Four of these stand on a circuit board and carry a removable aluminium heat sink, which sprung screws pull down. Heights are from the board's front face.

- The board is 1.57 mm thick with a 3.2 mm hole. Nothing may project behind it here.
- The sink's flat underside rests at 5.2 mm. It has a 3 mm hole on the same axis.
- The screw's 2.5 mm shoulder must stop at 1.65 mm. Below it is an M2 thread, 2.4 mm long.
- A 4 mm retaining clip sits on the shoulder, from 2.3 to 2.7 mm. It rises with the screw until it meets the sink, and must pass freely.
- The spring pulls the screw upwards with up to 13 N.
- A drive's edge passes 3.5 mm from the axis.
- The board's own edge passes 2.5 mm from the axis at two of the posts, and 2.75 mm at the other two.
- The part stays on the board for good, and goes on with the board's other components.
- Quantity: 120,000 a year.

Since it goes on with the other components, I solder it in the same reflow. It is turned from free-cutting steel bar and tin plated so that solder wets it. A 3.05 mm pilot centres it in the hole and, at 1.3 mm long, stays inside the board. The 5.5 mm body leaves about 15 mm² of soldered face, so 13 N pulls on it with under 1 MPa. It also clears the drive by 0.75 mm. At two of the posts it overhangs the board's edge by 0.25 mm, and at the other two it ends flush with it, so the panel needs a slot routed along the edge at all four before the posts go on, not a tab or a score line.

The clip needs space below the sink, so the top is a cup, 4.3 mm across and 3.55 mm deep. That gives a 4 mm clip 0.15 mm all round, and a small chamfer leads it in. Catalogues allow such E-clips up to 4.25 mm when fitted, so free passage is to be tested. The cup's floor stops the screw's shoulder, and its rim carries the sink. The wall is 0.6 mm thick.

Below the floor, 2.95 mm of M2 thread runs out through the pilot. The screw uses 2.4 mm of it, or 1.2 diameters.

The part in OpenSCAD (millimetres):

```openscad
// Post.

$fn = 96;

BOARD_T = 1.57;
DRIVE_T = 0.8;
CHIP_T = 1.2;
STANDOFF_H = 2.45;
DRIVE_Z = BOARD_T + STANDOFF_H;
DRIVE_PAD_T = 1;
DRIVE_PAD_SQUEEZE = 0.25;
DRIVE_SINK_Z = DRIVE_Z + DRIVE_T + CHIP_T + DRIVE_PAD_T - DRIVE_PAD_SQUEEZE;
M2 = 2;
CLIP_GROOVE_W = 0.45;
CLIP_LAND = 0.6;
SCREW_TRAVEL = 2.5;  // a sink screw leaves its thread before its clip meets the sink
POST_D = 5.5;
CUP_D = 4.3;
PILOT_D = 3.05;
PILOT_L = 1.3;
EDGE_BREAK = 0.2;
POST_H = DRIVE_SINK_Z - BOARD_T;
CUP_DEPTH = SCREW_TRAVEL + CLIP_GROOVE_W + CLIP_LAND;

module post() {
    rotate_extrude()
        polygon([
            // pilot
            [M2 / 2, -PILOT_L],
            [PILOT_D / 2 - EDGE_BREAK, -PILOT_L],
            [PILOT_D / 2, -PILOT_L + EDGE_BREAK],
            [PILOT_D / 2, 0],
            // post
            [POST_D / 2, 0],
            [POST_D / 2, POST_H],
            // cup
            [CUP_D / 2 + EDGE_BREAK, POST_H],
            [CUP_D / 2, POST_H - EDGE_BREAK],
            [CUP_D / 2, POST_H - CUP_DEPTH],
            [M2 / 2, POST_H - CUP_DEPTH]
        ]);
}

post();
```
